On a small helicopter's two-blade rotor, this part joins a blade to the hub and turns it in pitch.

Datum: mast axis and rotor plane; x out along the blade, y toward its leading edge.

- Bearings on a 2.5 mm spindle, all 6 mm outside: radial, x 7.8 to 9.6; thrust, x 10.2 to 13.2; radial, x 13.4 to 15.2.
- Blade root: 4 thick, 8.4 across, folding ±90° on a 3 mm sleeve at x 21. It must have no free pitch, and friction must hold the fold.
- Control link: ball seat at x 2.2, y 10, z -2.5, with an M1.6 screw.
- Above is a cap of 25.5 mm diameter, underside at z 4.5. The part pitches from -27° to +23° and teeters 2.5° under it.
- Below is the pylon, a fixed cover with its top at z -7.5. At full negative pitch the link's arm dips into its round opening, 28.4 mm in diameter about the mast axis, and must not touch the edge.
- Pull at 3,200 rpm: 90 N, reached at every flight.
- 240 a year, used in dust.

A 90 N pull at every flight, thin walls and close bearing seats call for 7075-T6, milled and anodised. Two set-ups reach everything but the sleeve's holes, which are reamed in a jig.

The neck is round, 7.4 mm across, as far as the cap reaches, so pitching never brings it nearer the cap. Round the 6 mm seats that leaves a 0.7 mm wall: 90 N over 14.7 mm² is 6 MPa. A 0.6 mm shoulder between the inner radial and the thrust bearing carries the pull, at about 8 MPa in shear.

The outer bearings go in from the blade's end, so their bore runs out between the fork's lugs. It leaves a land at each side, and the root is clamped on these. The slot is 4.04 for a root of 4, little enough for a bolt to close.

The pitch arm is on the leading side, with a 3.3 mm post that reaches in to the link's seat.

CAD program (build123d, mm):

```python
"""Blade grip. The bearings go in between the lugs; the blade's root is clamped on a land at each side of their bore."""

from build123d import *

TIGHT = 0.01
OUTPUT_R = 10
BALL_NECK = 2.2
GRIP_BEARING = (2.5, 3.6, 6, 1.8)
GRIP_SHOULDER = (4.6, 0.6)
GRIP_X, PITCH_ARM_X, GRIP_NECK, FORK_X, BOLT_X, GRIP_END = 7.8, 10, 13.2, 16.6, 21, 24.2  # the neck is round as far as the cap reaches
GRIP_D, GRIP_W, GRIP_H = 10.4, 10, 7.4
NUT_SLEEVE = (3, GRIP_H - 0.25)
ROOT_PLAY, SLEEVE_PLAY = 0.04, 0.05  # the bolt closes the lugs on the blade's root
THRUST_X = GRIP_X + GRIP_BEARING[3] + GRIP_SHOULDER[1]
PITCH_DROP, PITCH_POST = 2.5, 3.3
ROOT_T = 4


def facing(point, z_dir, x_dir=None):
    """A place whose z points that way: a screw's head, a hole's mouth."""
    return Location(Plane(point, x_dir=x_dir, z_dir=z_dir))


def lead_in(d, width=0.3):
    """Chamfers the mouth of a bore at the present place."""
    Cone(d / 2 - width, d / 2 + 3 * width, 4 * width, mode=Mode.SUBTRACT)


def fork_section():
    with BuildSketch() as section:
        Circle(GRIP_D / 2)
        Rectangle(GRIP_W, GRIP_H, mode=Mode.INTERSECT)
    return section.sketch


def pitch_arm_section():
    """Across the blade: the grip's neck and the arm on its leading side."""
    with BuildSketch() as section:
        Circle(GRIP_H / 2)
        with Locations((OUTPUT_R, -PITCH_DROP)):
            Circle(PITCH_POST / 2)
        SlotCenterPoint((OUTPUT_R / 2, -PITCH_DROP / 2), (OUTPUT_R, -PITCH_DROP), 1.8)
        fillet([v for v in section.vertices() if 3 < v.X < OUTPUT_R and abs(v.Y + v.X * PITCH_DROP / OUTPUT_R) > 0.85], 1.6)
    return section.sketch


seat = GRIP_BEARING[2] / 2
with BuildPart() as grip:
    extrude(Plane.YZ.offset(GRIP_NECK) * fork_section(), amount=GRIP_END - GRIP_NECK)
    with BuildSketch():  # the lugs' round ends
        with Locations((GRIP_END, 0)):
            Rectangle(GRIP_W, 2 * GRIP_W)
        with Locations((GRIP_END - GRIP_W / 2, 0)):
            Circle(GRIP_W / 2, mode=Mode.SUBTRACT)
    extrude(amount=GRIP_H, both=True, mode=Mode.SUBTRACT)
    extrude(Plane.YZ.offset(GRIP_X) * pitch_arm_section(), amount=GRIP_NECK - GRIP_X)
    with Locations((PITCH_ARM_X, GRIP_W / 2, 0)):  # beside the fork the arm is thinner, to dip into the pylon's opening
        Box(GRIP_NECK - PITCH_ARM_X, OUTPUT_R, 2 * GRIP_H, align=(Align.MIN, Align.MIN, Align.CENTER), mode=Mode.SUBTRACT)
    with BuildSketch(Plane.YZ.offset(BALL_NECK)):
        with Locations((OUTPUT_R, -PITCH_DROP)):
            Circle(PITCH_POST / 2)
    extrude(amount=GRIP_X - BALL_NECK)
    with Locations((GRIP_END, 0, 0)):
        Box(2 * (GRIP_END - FORK_X), 2 * GRIP_W, ROOT_T + ROOT_PLAY, mode=Mode.SUBTRACT)
    with Locations(facing((GRIP_END, 0, 0), (1, 0, 0))):
        CounterBoreHole(GRIP_SHOULDER[0] / 2, seat + 0.005, GRIP_END - THRUST_X, GRIP_END)
        lead_in(GRIP_BEARING[2], 0.2)
    with Locations(facing((GRIP_X, 0, 0), (-1, 0, 0))):
        Hole(seat - TIGHT / 2, GRIP_BEARING[3])
        lead_in(GRIP_BEARING[2], 0.2)
    with Locations(facing((BALL_NECK, OUTPUT_R, -PITCH_DROP), (-1, 0, 0))):
        Hole(0.8, 4)
    with Locations(facing((BOLT_X, 0, -GRIP_H / 2), (0, 0, -1))):
        Hole((NUT_SLEEVE[0] + SLEEVE_PLAY) / 2)

result = grip.part
```
